- Main padding of a waist belt that also hides a 5 mm power cable. A separate foam piece fills the belt below the cable.
- Datum: the lower screw at the belt's front end; lengths run back along the belt, heights up.
- Belt: from -33 to 533 mm. Its top edge is at 39 mm in front and 52 to 57 mm further back; its lower edge is near -3 mm at the far end.
- Cable's centre: at -8 mm in front, climbing from 4 mm along to a height of 23 mm at 88 mm. It runs level to 292 mm, then turns down on a 15 mm radius and leaves at 307 mm.
- Clamp plates, 2 mm thick, that must sink into the padding: 10 wide x 38 high, centred at 0 / 14 mm; and 38 wide x 10 high, centred at 280 / 40 mm.
- Load: pressure against the body only; other layers take the pull.
- Sweat. 2,000 a year.

The wearer must not feel the cable. Foam 5 mm thick is as deep as the cable, so the cable can lie between two pieces instead of on top of one. A groove would need moulded or milled foam; a gap between two flat pieces needs only a steel-rule die.

Foam gives under pressure and the cable does not, so the grade matters. The cable's tightest bend round the body has a radius of 55 mm, and the belt is some 65 mm high there. Drawn with an assumed 50 N, it presses with 50 / (65 x 55) = 0.014 N/mm2. Closed-cell polyethylene foam of 45 kg/m3 takes about 0.05 N/mm2 when squeezed by 25%, so here it gives by some 0.35 mm and the cable stays nearly level with it. I choose that foam. A soft open-cell one could give by 2 mm and leave a ridge, and it would soak up sweat.

This piece's lower edge therefore follows the cable's path at 2.75 mm from its centre, half of a 5.5 mm channel. Behind the cable's exit the piece takes the belt's full height, so the padding at the far end is unbroken.

Each clamp plate gets a window 1 mm larger than itself, 11 x 39 mm, so that its metal sits below the surface. The front window reaches the channel. I open it downward over its full width, since its round corners would leave thin points there that tear in handling.

The foam is cut flat and curved over a form.

The model, in build123d:

```python
"""Upper belt foam, curved as worn, z up. The brief's datum lies 37.3 along the belt line and at z = 5."""

import functools
import math
from build123d import *

BELLY_X, BELLY_FLAT = 30, 42
BELLY_BEND, BELLY_LAND, BELLY_TIP = (-36, 110), 16, (-24, 60)
CLAMP_Z = 19
CABLE_D, CABLE_Z = 5, (-2.8, 28)  # the power cable, and its height in the belt in front and further back
CABLE_BEND = 3 * CABLE_D
COVER_T = 1.5
COVER_DEPTH = 4
WEB_T = 1
FOAM_T = 5
STIFFENER_T = 0.5
COVER_CLOTH_T = 0.5
CLAMP = (10, 38, 1.5)
CLAMP_T = 2
WEAR_PATCH = (40, 42, 1.5)
HOLDER_BARS_Z = (11.5, 45)


def sin(degrees):
    return math.sin(math.radians(degrees))


def cos(degrees):
    return math.cos(math.radians(degrees))


def rounded_polygon(corners):
    """A face through corners (x, y, radius)."""
    with BuildSketch() as sketch:
        Polygon(*[c[:2] for c in corners], align=None)
        for x, y, radius in corners:
            if radius:
                fillet(sketch.vertices().sort_by_distance((x, y, 0))[0], radius)
    return sketch.sketch.face()


class Track:
    """A line seen from above, of straights (length) and arcs (angle, radius), that a wall or a strap follows. Left is positive."""

    def __init__(self, start, heading, steps):
        self.legs, self.length = [], 0
        x, y = start
        for step in steps:
            angle, radius = step if isinstance(step, tuple) else (0, 0)
            length = abs(math.radians(angle)) * radius if angle else step
            self.legs.append((self.length, length, x, y, heading, angle))
            self.length += length
            x, y, heading = self.at(self.length)

    @classmethod
    def round(cls, circles):
        """The taut line from a point to a point round circles (x, y, radius); a positive radius turns left."""
        runs = []
        for a, b in zip(circles, circles[1:]):
            far = math.dist(a[:2], b[:2])
            lean = math.asin((b[2] - a[2]) / far)
            runs.append((math.degrees(math.atan2(b[1] - a[1], b[0] - a[0]) - lean), far * math.cos(lean)))
        steps = [runs[0][1]]
        for (_, _, r), before, (heading, length) in zip(circles[1:], runs, runs[1:]):
            steps += [((heading - before[0]) % math.copysign(360, r), abs(r)), length]
        return cls(circles[0][:2], runs[0][0], steps)

    def circle(self, leg, left=0.0, way=1):
        """That arc as (x, y, radius), at an offset; way -1 runs it backward."""
        begin, length, *_, angle = self.legs[leg]
        radius = length / math.radians(angle)
        return *self.at(begin, radius)[:2], way * (radius - left)

    def stretch(self, s0, s1):
        """A part of one arc, as a track of its own."""
        x, y, heading = self.at(s0)
        turn = self.at(s1)[2] - heading
        return Track((x, y), heading, [(turn, (s1 - s0) / abs(math.radians(turn)))])

    def point(self, s, left=0.0, radius=0.0):
        return *self.at(s, left)[:2], radius

    def at(self, s, left=0.0):
        begin, length, x, y, heading, angle = next((leg for leg in self.legs if s <= leg[0] + leg[1]), self.legs[-1])
        turn = angle * (s - begin) / length
        chord = 2 * length / math.radians(angle) * sin(turn / 2) if angle else s - begin
        x, y, heading = x + chord * cos(heading + turn / 2), y + chord * sin(heading + turn / 2), heading + turn
        return x - left * sin(heading), y + left * cos(heading), heading

    def plane(self, s, left, z, look=1):
        """A plane on the wall, x upright, looking to the left (1) or the right (-1)."""
        x, y, heading = self.at(s, left)
        return Plane((x, y, z), x_dir=(0, 0, 1), z_dir=(-look * sin(heading), look * cos(heading), 0))

    def edges(self, left):
        spots = [[self.at(begin + length * t, left)[:2] for t in (0, 0.5, 1)] for begin, length, *_ in self.legs]
        return [Edge.make_three_point_arc(*p) if leg[5] else Edge.make_line(p[0], p[2]) for leg, p in zip(self.legs, spots)]

    def wall(self, a, b, z0, z1):
        """The wall between the offsets a and b."""
        ends = [Edge.make_line(self.at(s, a)[:2], self.at(s, b)[:2]) for s in (0, self.length)]
        return Solid.extrude(Pos(0, 0, z0) * Face(Wire(self.edges(a) + self.edges(b) + ends)), (0, 0, z1 - z0))

    def wrap(self, flat, a, b):
        """A flat pattern (length along the track, height) laid on the wall between the offsets a and b."""
        box = flat.bounding_box()

        def knife(wire):
            faces = []
            for edge in wire.edges():
                turn = sum(abs(self.at((edge @ (k / 20)).X)[2] - self.at((edge @ ((k + 1) / 20)).X)[2]) for k in range(20))
                count = int(max(8, edge.length / 6, turn / 2.5))
                spots = [edge @ (k / count) for k in range(count + 1)]
                sides = [Edge.make_spline([(*self.at(p.X, left)[:2], p.Y) for p in spots], parameters=list(range(count + 1))) for left in (a - 0.15, b + 0.15)]
                faces.append(Face.make_surface_from_curves(*sides))
            return Shell(faces)

        cloth = min(self.wall(a, b, box.min.Y - 5, box.max.Y + 5).split(knife(flat.outer_wire()), Keep.ALL), key=lambda s: s.bounding_box(optimal=False).size.Z)
        for hole in flat.inner_wires():
            cloth = max(cloth.split(knife(hole), Keep.ALL), key=lambda s: s.volume)
        return cloth


BELLY = Track((BELLY_X, 0), 90, [BELLY_FLAT, BELLY_BEND, BELLY_LAND, BELLY_TIP, 45])  # the right half
PAD_ARC = 22
_x, _y, _heading = BELLY.at(BELLY_FLAT + math.radians(PAD_ARC) * BELLY_BEND[1], -COVER_DEPTH - COVER_T)
STIFFENER_AT = -FOAM_T / 2 - STIFFENER_T
CLOTH_AT = STIFFENER_AT - COVER_CLOTH_T
STAND_OFF = WEAR_PATCH[2] - CLOTH_AT
LEAD_IN = 16  # degrees of the belly's bend that the belt covers
_x, _y, _heading = BELLY.at(BELLY.legs[2][0] - math.radians(LEAD_IN) * BELLY_BEND[1], -STAND_OFF)
BELT_LINE = Track((_x, -_y), -_heading, [(LEAD_IN, BELLY_BEND[1] - STAND_OFF), BELLY_LAND, (-BELLY_TIP[0], BELLY_TIP[1] - STAND_OFF), 8, (34, 84.5), 8, (60, 149.5), 58, (60, 112.5), 6, (62, 97.5)])
BELT_CLAMP_S = BELT_LINE.legs[1][0] + BELLY_LAND / 2
HOLDER_S = BELT_LINE.legs[7][0] + BELT_LINE.legs[7][1] / 2 - 3
BELT_END = 570
BELT_OUTLINE = [(4, -21, 14), (52, -11, 0), (92, 4, 90), (250, -2, 900), (BELT_END, 2, 26), (BELT_END, 62.5, 28), (330, 56.5, 2500), (82, 62.5, 90), (4, 44, 14)]
CABLE_EXIT, CHANNEL = 27, CABLE_D + 0.5  # the exit counts from the middle of the rear clamp plate
CABLE_WAY = Track.round([(0, CABLE_Z[0], 0), (BELT_CLAMP_S + 4, CABLE_Z[0] + 30, 30), (125, CABLE_Z[1] - 60, -60), (HOLDER_S + CABLE_EXIT - CABLE_BEND, CABLE_Z[1] - CABLE_BEND, -CABLE_BEND), (HOLDER_S + CABLE_EXIT, -6, 0)])  # on the flat


@functools.cache
def belt_flat():
    return rounded_polygon(BELT_OUTLINE)


def belt_padding_flat():
    """Foam and lining have windows for the clamp plates."""
    with BuildSketch() as flat:
        add(belt_flat())
        with Locations((BELT_CLAMP_S, CLAMP_Z)):
            RectangleRounded(CLAMP[0] + 1, CLAMP[1] + 1, 4, mode=Mode.SUBTRACT)
        with Locations([(HOLDER_S, z) for z in HOLDER_BARS_Z]):
            RectangleRounded(CLAMP[1] + 1, CLAMP[0] + 1, 4, mode=Mode.SUBTRACT)
    return flat.sketch.face()


def belt_foam_flat(side):
    """The piece above (1) or below (-1) the cable's channel."""
    with BuildSketch() as flat:
        add(belt_padding_flat())
        add(CABLE_WAY.wall(-CHANNEL / 2, CHANNEL / 2, -1, 0).faces().sort_by(Axis.Z)[-1], mode=Mode.SUBTRACT)
        with Locations((BELT_CLAMP_S, CABLE_Z[0])):
            Rectangle(CLAMP[0] + 1, 10, align=(Align.CENTER, Align.MIN), mode=Mode.SUBTRACT)
    return flat.sketch.faces().sort_by(SortBy.AREA)[-1 if side > 0 else -2]


FOLD_R = (CLAMP_T + WEB_T) / 2 + 0.05
_x, _y, _heading = BELLY.at(BELLY.legs[4][0] + 9, -WEB_T / 2 - 2 * FOLD_R)
track = BELT_LINE
flat = belt_foam_flat(1)
a = -FOAM_T / 2
b = FOAM_T / 2

with BuildPart() as panel:
    add(track.wrap(flat, a, b))

result = panel.part
```
